Each arm of this folding chair must tip up and down, and also swing round the rear post to be stowed behind it. This part joins arm to post and allows both. Take the post's axis and the arm's centre line as datum. The post is 20 mm tube. A ring 28 mm across is pinned to it from 9.6 to 17.6 mm above the arm's line, and is the only thing that holds the joint up or down. The arm is 20 mm tube on a 5 mm cross rivet, 32 mm from the post's axis; it tips 90° up and 86° down. Its tube runs on 15 mm past the rivet toward the post, and its 32 mm pad starts 22 mm from the rivet on the other side. When the chair folds, a steel band of 16.5 mm radius round the post rises to 4.6 mm above the arm's line. The arm loads the rivet with 125 N down and 100 N toward the post. Make 40,000 a year, for outdoor use.

The ring takes load both up and down if the hinge embraces it, so I put one knuckle above it and one below. Each is about 4 mm high, with a 20.4 mm bore on the post. The slot between them is 8.2 mm high in front, widens to 8.8 mm for draft and is open at the back, so that the ring slides in before the hinge goes onto the post.

Two cheeks straddle the arm and take its rivet, where they are 3 mm thick and 20.7 mm apart. The knuckles start 5.5 mm above the arm's line, clear of the rising band. Below them the cheeks begin 15 mm out, where their inner corners are 18 mm from the axis, outside the band's 16.5 mm.

At the rivet, 125 N x 32 mm + 100 N x 13.6 mm = 5.4 N m tries to tilt the hinge, and the knuckles resist it on the post. Glass-filled nylon (PA6-GF30) is stiff enough for that and needs no oil. The mould parts between the knuckles, with side cores for slot and rivet hole.

CAD program (FreeCAD, mm):

```python
"""Arm hinge. Two knuckles turn on the post, above and below the hinge ring. There is no stop for the long arm to lever on."""

import math

import FreeCAD as App
import Part
from FreeCAD import Vector

RIVET_D = 5
PLAY = 0.2  # of a rivet in its hole
DRAFT, RING_DRAFT = 0.6, 1  # of walls, bore and slot, and of the knuckles' outside
ARM_W = 27
HINGE_D, HINGE_BORE, HINGE_LOW = 28, 20.4, 5.5
HINGE_OUT, CHEEK_END, CHEEK_ROOT = 32, 10, 15
KNUCKLE_H = 4
HINGE_RING_H = 8
HINGE_H = 2 * KNUCKLE_H + HINGE_RING_H + PLAY
HINGE_PIN_Z = HINGE_LOW + HINGE_H / 2


def cross_pin(d, at, length=60):
    """The room of a hole along x."""
    return Part.makeCylinder(d / 2, length, at - Vector(length / 2, 0, 0), Vector(1, 0, 0))


def drafted_block(width, depth, length, draft):
    """Block along y from a start face of width (x) by depth (z), centred on the origin. Its walls lean in by draft."""
    x, z = width / 2, depth / 2
    lean = length * math.tan(math.radians(draft))
    return Part.makeWedge(-x, 0, -z, lean - z, lean - x, x, length, z, z - lean, x - lean)


def drafted_cone(d, height, draft):
    """Round block from the parting plane, up or down. Its wall leans in by draft."""
    lean = abs(height) * math.tan(math.radians(draft))
    cone = Part.makeCone(d / 2, d / 2 - lean, abs(height), parting, Vector(0, 0, math.copysign(1, height)))
    # the seam goes inside a cheek, so that it doesn't split the outside of a knuckle
    return cone.rotated(Vector(), Vector(0, 0, 1), math.copysign(30, -height))


def hinge_slot():
    """Room for the hinge ring, open to the rear."""
    nose = HINGE_D / 2 + PLAY
    outline = Part.makeCylinder(nose, 2 * HINGE_PIN_Z).fuse(
        Part.makeBox(2 * HINGE_D, 2 * HINGE_D, 2 * HINGE_PIN_Z, Vector(-HINGE_D, -8, 0))
    )
    slot = drafted_block(HINGE_D + 4, HINGE_RING_H + PLAY, 2 * HINGE_D, -DRAFT)
    return slot.translated(Vector(0, -nose, HINGE_PIN_Z)).common(outline)


parting, cheek, end = Vector(0, 0, HINGE_PIN_Z), (ARM_W - HINGE_BORE) / 2, HINGE_OUT + CHEEK_END
blocks = []
for root, height in ((3, HINGE_H / 2), (3, -HINGE_H / 2), (CHEEK_ROOT, -HINGE_PIN_Z - CHEEK_END)):
    block = drafted_block(cheek, end - root, abs(height), DRAFT)
    block = block.rotated(Vector(), Vector(1, 0, 0), math.copysign(90, height))
    for side in (-1, 1):
        blocks.append(block.translated(parting + Vector(side * (ARM_W - cheek) / 2, -(root + end) / 2, 0)))
hinge = blocks[0].multiFuse(blocks[1:]).removeSplitter()

along_x = [e for e in hinge.Edges if abs(e.tangentAt(e.FirstParameter).x) > 0.999]
top_front = [
    e for e in along_x if e.CenterOfMass.z > HINGE_PIN_Z + HINGE_H / 2 - 0.01 and e.CenterOfMass.y < -HINGE_OUT
]
bottom = [e for e in along_x if e.CenterOfMass.z < -CHEEK_END + 0.01]
hinge = hinge.makeFillet(CHEEK_END - 2.5, bottom + top_front)
for height in (HINGE_H / 2, -HINGE_H / 2):
    hinge = hinge.fuse(drafted_cone(HINGE_D, height, RING_DRAFT))
    hinge = hinge.cut(drafted_cone(HINGE_BORE, height, -DRAFT))
hinge = hinge.cut(hinge_slot()).cut(cross_pin(RIVET_D + PLAY, Vector(0, -HINGE_OUT, 0)))

result = hinge.removeSplitter()
Part.show(result)
```
